Design the hub that carries an optical encoder's code disc on the rear end of a motor shaft. Distances run rearward from the shaft's end face.

1. The steel shaft ends in an 8.01 mm stub, 4 mm long, with an M3 thread 8 mm deep.
2. The glass disc, 26 mm outside, 12.1 mm bore and 1 mm thick, sits with its front at +2.3 mm. A ring magnet, 15 x 12.1 x 1 mm, lies on top of it. Both are glued.
3. The disc must be shiftable by 0.05 mm each way, to be centred before the glue sets.
4. A circuit board begins at +5.9 mm.
5. A bracket with a 24 mm hole is later slid over the hub, and its end stands at -1 mm.
6. The hub may not slip or loosen up to 100 °C and 6000 rpm. Volume: 100,000 a year.

Disc and shaft must run true to each other, so the hub is a round piece turned from 6061-T6 bar.

Its 8 mm bore is pressed on the stub with 0.01 mm of interference. At 80 K of warming the aluminium gains about 0.008 mm on the steel, so only 0.002 mm remains, less than bore and stub vary in making. The press fit centres the hub, but can't be trusted to hold it when hot. An M3 cap screw does that, through a 1.2 mm floor that bears on the shaft's end: tightened to 1 N m it clamps with about 1.7 kN, and friction there holds some 0.7 N m, far more than so light a hub needs. With only 1.2 mm clamped, a few thousandths of a millimetre of settling cost the screw much of its pull, so thread lock of medium strength keeps it from turning loose. The hub's mouth stops 0.5 mm short of the shaft's shoulder, so the floor alone sets the disc's height.

The flange is 20 mm across and 1.6 mm thick. It backs the disc and passes the bracket's hole with 2 mm to spare all round. Above it a 12 mm neck leaves the disc its 0.05 mm for centring.

The screw head sinks into a 6.5 mm counterbore. The hub ends at +4.6 mm, 1.3 mm below the board.

The part in FreeCAD (millimetres):

```python
"""Encoder hub. z runs rearward from the motor's flange face; the shaft's end face is at z = 119."""

import FreeCAD as App
import Part
from FreeCAD import Vector

STUB_D = 8
STUB_Z = 115
SHAFT_END = 119
CODE_HUB = (12, 20, 120.2, 121.3, 123.6)  # neck, flange; z of screw seat, disc seat and end
M3_CLEAR = 3.4


def half_section(points):
    """A closed outline of (radius, z) corners, to be revolved about z."""
    corners = [Vector(r, 0, z) for r, z in points]
    return Part.Face(Part.makePolygon(corners + corners[:1]))


def code_hub_outline():
    neck, flange, screw_seat, disc_seat, end = CODE_HUB
    outside = [(neck / 2, STUB_Z + 0.5), (neck / 2, screw_seat - 0.5), (flange / 2, screw_seat - 0.5), (flange / 2, disc_seat), (neck / 2, disc_seat), (neck / 2, end - 0.3), (neck / 2 - 0.3, end)]
    inside = [(3.25, end), (3.25, screw_seat), (M3_CLEAR / 2, screw_seat), (M3_CLEAR / 2, SHAFT_END), (STUB_D / 2, SHAFT_END), (STUB_D / 2, STUB_Z + 0.8), (STUB_D / 2 + 0.3, STUB_Z + 0.5)]
    return outside, inside


outside, inside = code_hub_outline()
hub = half_section(outside + inside).revolve(Vector(0, 0, 0), Vector(0, 0, 1), 360)

result = hub
Part.show(result)
```
